The moving top frame of a motion platform is a triangle of tubes with cut corners. Near each corner a member passes load from the turntable's rails to the plate under which two legs are jointed.

Datum: the frame's centre, measured toward the corner, with heights from the tubes' underside.

- Outer rails: 45 mm high, inner faces closing at 60° and meeting at 680 mm.
- Joint plate: lies against the underside, back edge at 412 mm; it must lap under the member.
- Two turntable rails, 25 mm wide and 45 mm high, end on the member's inner face at 400 mm, about 43 mm each side of the middle.
- Worst load: 4.7 kN vertically at 48 mm each side of the middle.
- The frame is moved by servo drives, so mass counts.
- Yearly need: 180.

Because the frame moves, the section should be deep in the direction of the load and narrow across it. S235 tube of 25 x 45 x 2 mm does this and matches the height of the rails that it joins.

It runs from 400 to 425 mm from the centre, so the joint plate laps 13 mm under it and can be welded there. Both ends are sawn at 30° to meet the outer rails, with 309 mm between them on the middle line.

If the ends are treated as free to turn, the bending moment is 4,700 N x 106 mm = 500 N m. The section modulus is 2,930 mm³, giving 171 MPa against a yield of 235 MPa. Welded ends will lower that.

The model, in CadQuery:

```python
"""Top brace.

The origin is the middle of the tube: 412.5 mm from the frame's centre and 22.5 mm above the tubes' underside. The corner is toward -Y.
"""

import math
import cadquery as cq

TOP_TUBE = (25, 45, 2, 3)
TOP_SIDE = 365
BRACE_AT = 400


def half(at, limit):
    """Half the length of a line that lies so far from the centre, between the two lines at 60 degrees to it."""
    return (limit - at / 2) / math.cos(math.radians(30))


def tube(section, length, start, end):
    """Hollow section along x, its ends mitred by start and end degrees."""
    width, height, wall, radius = section
    stock = length + 4 * width
    outer = cq.Workplane("XY").box(stock, width, height).edges("|X").fillet(radius)
    inner = (
        cq.Workplane("XY")
        .box(stock, width - 2 * wall, height - 2 * wall)
        .edges("|X")
        .fillet(radius - wall)
    )
    reach = width / 2 + 1
    points = [
        (x + math.tan(math.radians(mitre)) * y, y)
        for x, mitre, y in (
            (-length / 2, start, -reach),
            (length / 2, end, -reach),
            (length / 2, end, reach),
            (-length / 2, start, reach),
        )
    ]
    mitred = cq.Workplane("XY").polyline(points).close().extrude(height, both=True)
    return outer.cut(inner).intersect(mitred)


TOP_HALF = TOP_TUBE[0] / 2
BRACE_LINE = BRACE_AT + TOP_HALF
TOP_BRACE = (TOP_TUBE, 2 * half(BRACE_LINE, TOP_SIDE - TOP_TUBE[0]), -30, 30)

result = tube(*TOP_BRACE)
```
